Job: the handle with which a barber or client frees a chair's backrest. It sits outside the seat on the sitter's right and turns a release shaft.

Datum: the shaft's outer end, on its axis.
- The shaft is 12.7 mm across. Its last 30 mm has a flat on the underside, 5.35 mm from the axis.
- A fixed sleeve round the shaft begins 31.5 mm inboard.
- The seat's side rail has its outer face 40 mm inboard and lies above the shaft. Fingers must fit between rail and handle.
- The armrest's underside comes down to about 240 mm above the axis when the back is reclined.
- The handle is pulled rearward through 7°, then meets a stop elsewhere. It must take a hard pull of 250 N there.
- It must come off for service and must not slip on the shaft.
- Wet hands, disinfectant; always in view.
- 1,200 a year.

A handle in plain view, with a curved grip and a hub, suits a casting. I use A356 aluminium, brushed and lacquered like other visible metal. It is 14 mm thick, split along its middle plane with 5° of draft each way, and its edges are rounded to 4 mm for the hand.

The grip curves up to 186 mm above the shaft, well under the armrest. There, 7° is about 23 mm of travel, an easy pull. Its inner face is 7 mm inboard of the datum, which leaves 33 mm to the rail for fingers.

The hub, 38 mm across, reaches 31 mm inboard and stops 0.5 mm short of the sleeve. Its 12.8 mm bore is closed at the outside, so no shaft end shows. Two M6 threads from below, 6 and 24 mm from the datum, take screws that press on the shaft's flat. They stop the lever from slipping and let it come off.

The part in FreeCAD (millimetres):

```python
"""Recline lever."""

from math import degrees, radians, sin, tan

import FreeCAD as App
import Part
from FreeCAD import Vector

DRAFT, POINT = 2, tan(radians(31))  # the hub's draft in degrees (the handle has 5); height of a drill's point per mm of radius
LEVER_X = -283
LEVER_T = 14
LEVER_HUB = 38
LEVER_SHAFT_D = 12.7
LEVER_SIDE = [(-14, -12), (22, -6, 40), (62, 40, 120), (76, 118, 30), (58, 152, 150), (26, 186, 6), (8, 182, 6), (46, 88, 80), (42, 44, 50), (10, 15)]
LEVER_SCREWS = (-277, -259)

X_AXIS = Vector(1, 0, 0)


def outline(corners, x, inset):
    """The edges of a closed outline from a sharp first corner, with the other corners rounded by their radii.

    It lies across X at x, moved inwards by inset; the corners run counterclockwise.
    """
    points = [Vector(x, c[0], c[1]) for c in corners]
    edges = []
    first = last = None
    for i, corner in enumerate(corners):
        p = points[i]
        back = (points[i - 1] - p).normalize()
        ahead = (points[(i + 1) % len(points)] - p).normalize()
        half = back.getAngle(ahead) / 2
        bisector = (back + ahead).normalize()
        turn = 1 if ahead.cross(back).x > 0 else -1  # -1 at a hollow corner
        p = p + bisector * (turn * inset / sin(half))
        start = end = p
        if len(corner) == 3:
            r = corner[2] - turn * inset
            start = p + back * (r / tan(half))
            end = p + ahead * (r / tan(half))
            middle = p + bisector * (r / sin(half) - r)
        if last is None:
            first = start
        else:
            edges.append(Part.LineSegment(last, start).toShape())
        if len(corner) == 3:
            edges.append(Part.Arc(start, middle, end).toShape())
        last = end
    edges.append(Part.LineSegment(last, first).toShape())
    return edges


def tapered_prism(corners, height, taper):
    """A solid from the YZ plane along +X, its sides leaning inwards by taper degrees."""
    low = outline(corners, 0, 0)
    high = outline(corners, height, height * tan(radians(taper)))
    faces = [Part.Face(Part.Wire(low)), Part.Face(Part.Wire(high))]
    for a, b in zip(low, high):
        a0, a1 = a.valueAt(a.FirstParameter), a.valueAt(a.LastParameter)
        b0, b1 = b.valueAt(b.FirstParameter), b.valueAt(b.LastParameter)
        if isinstance(a.Curve, Part.Circle):
            # rounded corners are parts of cones
            angle = degrees(a.LastParameter - a.FirstParameter)
            slant = Part.LineSegment(a0, b0).toShape()
            faces.append(slant.revolve(a.Curve.Center, a.Curve.Axis, angle))
        else:
            faces.append(Part.Face(Part.makePolygon([a0, a1, b1, b0, a0])))
    skin = Part.makeCompound(faces)
    skin.sewShape()
    return Part.makeSolid(skin.Shells[0])


def round_end(solid, x, radius):
    """Fillet the edges of the end face at x."""
    edges = [e for e in solid.Edges if e.BoundBox.XMin > x - 0.01]
    return solid.makeFillet(radius, edges)


def tapered_boss(radius, length):
    """A round boss from the origin along +X, with the hub's draft."""
    return Part.makeCone(radius, radius - length * tan(radians(DRAFT)), length, Vector(0, 0, 0), X_AXIS)


def lever_casting():
    arm = round_end(tapered_prism(LEVER_SIDE, LEVER_T / 2, 5), LEVER_T / 2, 4)
    arm = arm.fuse(arm.mirror(Vector(0, 0, 0), X_AXIS))
    hub_length = LEVER_HUB - LEVER_T / 2
    hub = round_end(tapered_boss(19, hub_length), hub_length, 5)
    back = round_end(tapered_boss(19, 9), 9, 6).mirror(Vector(0, 0, 0), X_AXIS)
    return arm.fuse(hub).fuse(back).removeSplitter()


blank = lever_casting()

bore_r = (LEVER_SHAFT_D + 0.1) / 2
bore = Part.Face(Part.makePolygon([
    Vector(-bore_r * POINT, 0, 0),
    Vector(0, bore_r, 0),
    Vector(LEVER_HUB - LEVER_T / 2 + 1, bore_r, 0),
    Vector(LEVER_HUB - LEVER_T / 2 + 1, 0, 0),
    Vector(-bore_r * POINT, 0, 0),
])).revolve(Vector(0, 0, 0), X_AXIS, 360)

# M6 screw holes, open into the bore
screws = [Part.makeCylinder(6 / 2, 15, Vector(x - LEVER_X, 0, -19)) for x in LEVER_SCREWS]

result = blank.cut(bore)
for screw in screws:
    result = result.cut(screw)
result = result.removeSplitter()
Part.show(result)
```
